Under the deck of a small rover we need a holder for its battery, 20 a year. A hand must change the pack without tools, from the front. Datum: on the deck's underside, midway between the front pair of M3 screw holes; x rearward.

Deck holes are at x = 0 and 75, y = ±26, and the deck ends at x = 85. The pack is 68 x 37 x 19 mm with 8 mm round long edges, weighs 98 g and presses down with 25 N in a fall. A sponge behind it, 14 x 24 x 6 mm, pushes it forward with 5 N when squeezed by 1.6 mm. The holder also carries the pack's XT30 plug (10.2 x 5.2 x 10 mm), and at the rear a rocker switch (cut-out 13.1 x 19.4 mm) and a 12 mm panel fuse. Motor terminals come within 29 mm of the centreline at x = 43 to 69. Four wires from the motor driver cross in from +y along the deck near x = 48. Two of them go out again at -y along the deck, and a third lower down on that side, to the plug. Five M3 screw heads hang 2.4 mm down from the deck into the holder's room.

The deck can be the lid, so I draw an open tray, 122 mm long, 41 mm wide and 26 mm deep, with 1.6 mm walls. That leaves 8.5 mm to the motor terminals. Four ears reach out to the deck's holes.

The pack slides in from the front until a latch in the floor springs up before it, and the sponge on a cross wall takes up the play. The latch is a tongue 17 mm wide and 24 mm long with a 2.5 mm barb: 1.5 x 1.6 x 2.5 / 24² is about 1 percent of strain, which PETG stands many times. A tab in front presses it down, and an opening behind lets a thumb push the pack out.

I print it on its floor, so that the tongue bends along its layers. The ears then need supports.

Three pairs of small guides lie over the pack's round edges and hold it down. The plug has its own pocket beside the mouth, open at both ends, so it is glued in. Switch and fuse share the rear wall. A notch under the deck in each side wall lets the driver's wires in and out, and a port in the -y wall takes the plug's two.

The model, in FreeCAD:

```python
"""Battery cradle. The deck is its lid. The pack slides in from the front, beside its plug, until the latch in the floor springs up; switch and fuse sit in the rear wall. The brief's datum lies at x = 224, y = 0, z = 82."""

import math
import FreeCAD as App
import Part
from FreeCAD import Vector

LEFT, RIGHT = -1, 1
SIDES = (LEFT, RIGHT)
M3_CLEAR = 3.4
DECK_UNDER = 82
PACK_FRONT = 184
PACK_L = 68
PACK_W = 37
PACK_H = 19
PACK_EDGE_R = 8
PAD_L = 14
PAD_T = 6
PAD_SQUEEZE = 1.6
CRADLE_WALL, CRADLE_REAR, CRADLE_H, CRADLE_EAR_T, CRADLE_PLAY = 1.6, 306, 26, 4, 0.4
CRADLE_BOLTS = [(x, y) for x in (224, 299) for y in (-26, 26)]
CRADLE_NOTCH_X, CRADLE_NOTCH_L, CRADLE_NOTCH_H = 272, 22, 9
CRADLE_VENTS_X, CRADLE_VENT_L, CRADLE_VENT_H = (206, 236), 22, 14
GUIDES_X, GUIDE_L, GUIDE_REACH = (188, 221, 250), 4, 5
CRADLE_PORT_X, CRADLE_PORT_Z, CRADLE_PORT_L, CRADLE_PORT_H = 266, 65.5, 11, 9
LATCH_W, LATCH_L, LATCH_GAP, LATCH_TAB, BARB_H, BARB_LAND, BARB_RAMP = 17, 24, 1, 4, 2.5, 1, 25  # 6.5 N on the barb let the pack pass, at 1 % of strain
SWITCH_Y = -9
SWITCH_CUTOUT = (13.1, 19.4)
FUSE_Y = 9
FUSE_D = 12
PANEL_Z = 68.5
PLUG_W = 10.2
PLUG_T = 5.2
PLUG_L = 10
PLUG_PLAY = 0.2
PACK_PLUG_Y = -23.4
CRADLE_FRONT, CRADLE_BOTTOM = PACK_FRONT - CRADLE_PLAY, DECK_UNDER - CRADLE_H
CRADLE_FLOOR = CRADLE_BOTTOM + CRADLE_WALL
PACK_STOP = PACK_FRONT + PACK_L + PAD_T - PAD_SQUEEZE
LATCH_ROOT, LATCH_TIP = PACK_FRONT + LATCH_L, PACK_FRONT - BARB_LAND - BARB_H / math.tan(math.radians(BARB_RAMP)) - LATCH_TAB
PACK_PLUG = Vector(CRADLE_FRONT, PACK_PLUG_Y, CRADLE_FLOOR + PLUG_PLAY + PLUG_W / 2)


def polygon(points):
    return Part.Face(Part.makePolygon(points + points[:1]))


def floor_opening(x, length, width, radius):
    """Cutter through the floor, from x on, with round corners."""
    box = Part.makeBox(length, width, CRADLE_WALL, Vector(x, -width / 2, CRADLE_BOTTOM))
    return box.makeFillet(radius, [e for e in box.Edges if e.BoundBox.ZLength > CRADLE_WALL / 2])


def slot(x, y, z, length, height, depth):
    """Slot along x, centred on x and z, cut from y towards +y."""
    r = height / 2
    a = length / 2 - r
    p1, p2 = Vector(x - a, y, z - r), Vector(x + a, y, z - r)
    p3, p4 = Vector(x + a, y, z + r), Vector(x - a, y, z + r)
    curves = [
        Part.LineSegment(p1, p2),
        Part.Arc(p2, Vector(x + a + r, y, z), p3),
        Part.LineSegment(p3, p4),
        Part.Arc(p4, Vector(x - a - r, y, z), p1),
    ]
    return Part.Face(Part.Wire([c.toShape() for c in curves])).extrude(Vector(0, depth, 0))


inside, length = PACK_W + 2 * CRADLE_PLAY, CRADLE_REAR - CRADLE_FRONT
shoulder = CRADLE_FLOOR + PACK_H - PACK_EDGE_R + (PACK_EDGE_R + CRADLE_PLAY) * math.tan(math.radians(45 / 2))

outside = inside + 2 * CRADLE_WALL
cradle = Part.makeBox(length, outside, CRADLE_H, Vector(CRADLE_FRONT, -outside / 2, CRADLE_BOTTOM))
rear_edges = [e for e in cradle.Edges if e.BoundBox.ZLength > CRADLE_H / 2 and e.CenterOfMass.x > CRADLE_REAR - 0.1]
cradle = cradle.makeFillet(2, rear_edges)

plug_t, plug_w = PLUG_T + 2 * PLUG_PLAY, PLUG_W + 2 * PLUG_PLAY
holder_t, holder_w = plug_t + 2 * CRADLE_WALL, plug_w + 2 * CRADLE_WALL
cradle = cradle.fuse(Part.makeBox(PLUG_L - 1, holder_t, holder_w, PACK_PLUG - Vector(0, holder_t / 2, holder_w / 2)))
cradle = cradle.cut(Part.makeBox(2 * PLUG_L, plug_t, plug_w, PACK_PLUG - Vector(PLUG_L, plug_t / 2, plug_w / 2)))

ears = []
for x, y in CRADLE_BOLTS:
    ear_w = abs(y) + 9
    ears.append(Part.makeBox(9, ear_w, CRADLE_EAR_T, Vector(x - 4.5, y / 2 - ear_w / 2, DECK_UNDER - CRADLE_EAR_T)))
cradle = cradle.multiFuse(ears).removeSplitter()
cradle = cradle.cut(Part.makeBox(length - CRADLE_WALL, inside, CRADLE_H, Vector(CRADLE_FRONT, -inside / 2, CRADLE_FLOOR)))

# carries the pad
additions = [Part.makeBox(CRADLE_WALL, inside, (PACK_H + PAD_L) / 2 + 1, Vector(PACK_STOP, -inside / 2, CRADLE_FLOOR))]

for x in GUIDES_X:  # lie over the pack's round edges, and keep it down
    for side in SIDES:
        wall, tip = side * inside / 2, side * (inside / 2 - GUIDE_REACH)
        profile = polygon([
            Vector(x - GUIDE_L / 2, y, z)
            for y, z in [(wall, shoulder), (wall, shoulder + GUIDE_REACH + 1), (tip, shoulder + GUIDE_REACH + 1), (tip, shoulder + GUIDE_REACH)]
        ])
        additions.append(profile.extrude(Vector(GUIDE_L, 0, 0)))
cradle = cradle.multiFuse(additions).removeSplitter()

# room for the latch, for a thumb to slide the pack, and a way to the tabs of switch and fuse
rear_opening = CRADLE_REAR - PACK_STOP - 9
cradle = cradle.cut([
    floor_opening(2 * CRADLE_FRONT - LATCH_ROOT, 2 * (LATCH_ROOT - CRADLE_FRONT), LATCH_W + 2 * LATCH_GAP, 0.4),
    floor_opening(LATCH_ROOT + 7, PACK_STOP - LATCH_ROOT - 10, LATCH_W + 2 * LATCH_GAP, 4),
    floor_opening((PACK_STOP + CRADLE_REAR - rear_opening) / 2, rear_opening, inside - 6, 4),
])

# the latch, with a tab to press it down by
crest = CRADLE_FLOOR + BARB_H
latch = polygon([
    Vector(x, -LATCH_W / 2, z)
    for x, z in [
        (LATCH_TIP, CRADLE_BOTTOM),
        (LATCH_ROOT, CRADLE_BOTTOM),
        (LATCH_ROOT, CRADLE_FLOOR),
        (PACK_FRONT, CRADLE_FLOOR),
        (PACK_FRONT, crest),
        (PACK_FRONT - BARB_LAND, crest),
        (LATCH_TIP + LATCH_TAB, CRADLE_FLOOR),
        (LATCH_TIP, CRADLE_FLOOR),
    ]
]).extrude(Vector(0, LATCH_W, 0))
cradle = cradle.fuse(latch).removeSplitter()

cuts = [slot(x, -inside, DECK_UNDER - CRADLE_H / 2, CRADLE_VENT_L, CRADLE_VENT_H, 2 * inside) for x in CRADLE_VENTS_X]
# for the plug's wires
cuts.append(slot(CRADLE_PORT_X, -inside, CRADLE_PORT_Z, CRADLE_PORT_L, CRADLE_PORT_H, inside))
# for the driver's wires
notch = Part.makeBox(CRADLE_NOTCH_L, 2 * inside, CRADLE_NOTCH_H, Vector(CRADLE_NOTCH_X - CRADLE_NOTCH_L / 2, -inside, DECK_UNDER - CRADLE_NOTCH_H))
for x, y in CRADLE_BOLTS:
    cuts.append(Part.makeCylinder(M3_CLEAR / 2, CRADLE_H, Vector(x, y, CRADLE_BOTTOM + 1)))
switch_w, switch_h = SWITCH_CUTOUT
cuts.append(Part.makeBox(CRADLE_WALL, switch_w, switch_h, Vector(CRADLE_REAR - CRADLE_WALL, SWITCH_Y - switch_w / 2, PANEL_Z - switch_h / 2)))
cuts.append(Part.makeCylinder(FUSE_D / 2 + 0.2, CRADLE_WALL, Vector(CRADLE_REAR - CRADLE_WALL, FUSE_Y, PANEL_Z), Vector(1, 0, 0)))
cradle = cradle.cut(cuts).cut(notch)

result = cradle.removeSplitter()
Part.show(result)
```
